- Couples a disc scrubbing brush to its upright gearmotor. The cleaner must be able to fit and drop the brush without tools, by feel, from the side.
- Datum: the brush's upper face, on the motor's axis.
- Motor shaft: 20 mm with a round-ended 6 x 6 x 20 mm key, its shoulder 22 mm above the datum, its end 13.9 mm below and tapped M8 for the screw and washer that clamp the hub.
- Brush: 3.4 kg, 508 mm across, with a steel back. Centre hole 50.4 mm; three 11 mm holes, 20 deep, on a 90 mm circle.
- The deck plate is 30 mm above the datum. A water gutter in the brush, from 196 mm diameter outwards, must stay open.
- Torque 21 N m, 40 at peak.
- Water and detergent all the time. 600 a year.

The steel back invites magnets. Three pot magnets, 150 N each, hold a brush of 33 N, and a push on its rim still breaks them off. Magnets can't carry the torque, so three 10 mm pins do: 40 / 0.045 / 3 = 296 N each.

Magnets and pins alternate on the 90 mm circle in a flange 116 mm across and 12 thick. The flange sits 8 mm above the brush, exactly the magnets' height. Their holes are tapped M6; those of the pins are reamed to 9.97 mm for a press fit.

Below, a 50 mm pilot with a coned nose finds the brush's centre hole, with 0.2 mm of play all round. The keyed bore runs through the full 36 mm. At peak the key presses on it with 4,000 / (2.5 x 14) = 114 MPa, which 6061-T6 bears. Pilot, face and bore are turned in one chucking, so the brush runs true. Anodising protects it.

The model, in build123d:

```python
"""Brush hub. z = 0 on the brush's back; the coned pilot below finds and centres it."""

import math
from build123d import *

SHAFT_D = 20
KEY_W = 6
KEY_ROOF = 12.8
BRUSH_PCD = 90
MAGNET = (25, 8)
PIN_SEAT = 9.97
UP = (Align.CENTER, Align.CENTER, Align.MIN)
CUT = Mode.SUBTRACT


def ring_of(pcd, count, start=0):
    return [(pcd / 2 * math.cos(math.radians(start + 360 * k / count)), pcd / 2 * math.sin(math.radians(start + 360 * k / count))) for k in range(count)]


def rod(d, z0, z1, at=((0, 0),), mode=Mode.ADD):
    with Locations(*[(x, y, z0) for x, y in at]):
        Cylinder(d / 2, z1 - z0, align=UP, mode=mode)


def slab(x0, x1, y0, y1, z0, z1, mode=Mode.ADD):
    with Locations((x0, y0, z0)):
        Box(x1 - x0, y1 - y0, z1 - z0, align=Align.MIN, mode=mode)


def outline(points, r=0):
    """A polygon with rounded corners; a third number is that corner's own radius."""
    turning = sum(a[0] * b[1] - b[0] * a[1] for a, b in zip(points, [*points[1:], points[0]]))
    with BuildSketch() as shape:
        Polygon(*[p[:2] for p in points[::1 if turning > 0 else -1]], align=None)
        for p in points:
            if radius := p[2] if len(p) > 2 else r:
                fillet(shape.vertices().sort_by_distance((*p[:2], 0))[0], radius)
    return shape.sketch


def turned(profile):
    """A solid of revolution about z from (radius, z) points."""
    with BuildPart() as part:
        with BuildSketch(Plane.XZ):
            add(outline(profile))
        revolve(axis=Axis.Z)
    return part.part


def keyed_bore(z0, z1):
    rod(SHAFT_D, z0, z1, mode=CUT)
    slab(0, KEY_ROOF, -KEY_W / 2, KEY_W / 2, z0, z1, CUT)


HUB_UP = 22
HUB_DOWN = 14
HUB_FLANGE, MAGNETS_AT, DRIVE_PINS_AT = (MAGNET[1], MAGNET[1] + 12), ring_of(BRUSH_PCD, 3, 30), ring_of(BRUSH_PCD, 3, 90)

low, high = HUB_FLANGE
with BuildPart() as hub:
    add(turned([(SHAFT_D / 2, -HUB_DOWN), (20, -HUB_DOWN), (25, 5 - HUB_DOWN), (25, low), (58, low), (58, high), (24, high), (24, HUB_UP - 1), (23, HUB_UP), (SHAFT_D / 2, HUB_UP)]))
    keyed_bore(-HUB_DOWN, HUB_UP)
    rod(6, low, high, MAGNETS_AT, CUT)  # tapped
    rod(PIN_SEAT, low, high, DRIVE_PINS_AT, CUT)  # reamed

result = hub.part
```
